Please design the pinion for a small DC motor in a toy. It runs at 8,000 rpm with 1.2 mN m, and sees 5 mN m when the motor stalls.

The motor's shaft is Ø2.0 with a light knurl, Ø2.15 over its crests, and the pinion must hold on it without a fastener. With z 0 at the motor's front face, in mm: a plate ends at z 1.6, and the shaft reaches z 9.5. The mating wheel is PA6, module 0.5, 32 teeth, 20° pressure angle, profile shift −0.5, root radius 7.13, with its face from z 2.5 to 5.0. Its axis is 10.0 away, and the ratio must be 4:1. A half tube with a 6.8 bore surrounds the pinion on the side away from the wheel. Greased once, for life. Yearly need: 100,000.

A ratio of 4:1 against 32 teeth means 8 teeth. Cut normally, so few teeth would be badly undercut at the root. A profile shift of +0.5 thickens them, and it balances the wheel's −0.5, so the axes stay 10 mm apart.

The tip diameter is 5.4 mm. That leaves 0.17 mm to the wheel's root and 0.7 mm to the half tube.

The pinion runs from z 2.0 to 6.0, past both sides of the wheel's face, so small axial shifts don't shorten the contact. At stall the tooth force round the pitch circle is 5 / 2 = 2.5 N, which is little for 2.5 mm of face.

The bore is 1.96 mm, pressed on the knurled shaft, with a lead-in at the motor's end. Between bore and tooth root 0.64 mm remains. On the plain shaft the press is a light 0.04 mm, but over the knurl it is 2.15 − 1.96 = 0.19 mm, so the crests must bite almost 0.1 mm into the bore. That can split so thin a wall: the first mouldings are to be pressed on motors, left for some weeks and looked at for cracks between the teeth.

It is injection moulded in acetal, which is unlike the PA6 wheel and keeps its size in damp air.

The model, in CadQuery:

```python
"""Motor pinion."""

import math
import cadquery as cq

STAGES = [(0.5, 8, 32), (0.5, 9, 36), (0.5, 10, 40), (0.6, 10, 40)]  # module, pinion, wheel; from the motor out
SHIFT = 0.5
PINION_ADDENDUM = 0.9
PINION_Z = [(2.0, 6.0), (5.0, 8.5), (8.0, 12.0), (11.5, 17.5)]
MOTOR_SHAFT_D = 2.0
GRIP = 0.04


def teeth(plane, module, count, shift, addendum):
    """An involute gear of 20 degrees, with its first tooth on the X axis."""
    pressure = math.radians(20)
    pitch = module * count / 2
    base, root, tip = pitch * math.cos(pressure), pitch + module * (shift - 1.25), pitch + module * (shift + addendum)
    thickness = module * (math.pi / 2 + 2 * shift * math.tan(pressure))

    def flank(radius, tooth, way):
        roll = math.acos(min(base / radius, 1))
        angle = thickness / 2 / pitch + math.tan(pressure) - pressure - math.tan(roll) + roll
        turn = tooth * 2 * math.pi / count + way * angle
        return radius * math.cos(turn), radius * math.sin(turn)

    foot = max(base, root)
    middle = 0.55 * foot + 0.45 * tip
    gear = plane.moveTo(*flank(root, -1, 1))
    for tooth in range(count):
        gear = gear.lineTo(*flank(root, tooth, -1))
        if root < foot:
            gear = gear.lineTo(*flank(foot, tooth, -1))
        gear = (
            gear.threePointArc(flank(middle, tooth, -1), flank(tip, tooth, -1))
            .lineTo(*flank(tip, tooth, 1))
            .threePointArc(flank(middle, tooth, 1), flank(foot, tooth, 1))
        )
        if root < foot:
            gear = gear.lineTo(*flank(root, tooth, 1))
    return gear.close()


module, count, _ = STAGES[0]
low, high = PINION_Z[0]
level = cq.Workplane("XY", origin=(0, 0, low))

gear = teeth(level, module, count, SHIFT, PINION_ADDENDUM).extrude(high - low)

# pressed on the 130 motor's knurled shaft
bore = cq.Workplane("XY", origin=(0, 0, low)).circle((MOTOR_SHAFT_D - GRIP) / 2).extrude(high - low)
lead_in = cq.Solid.makeCone(
    (MOTOR_SHAFT_D + 0.3) / 2, (MOTOR_SHAFT_D + 0.3) / 2 - 0.3, 0.3, cq.Vector(0, 0, low)
)

result = gear.cut(bore).cut(cq.Workplane(obj=lead_in))
```
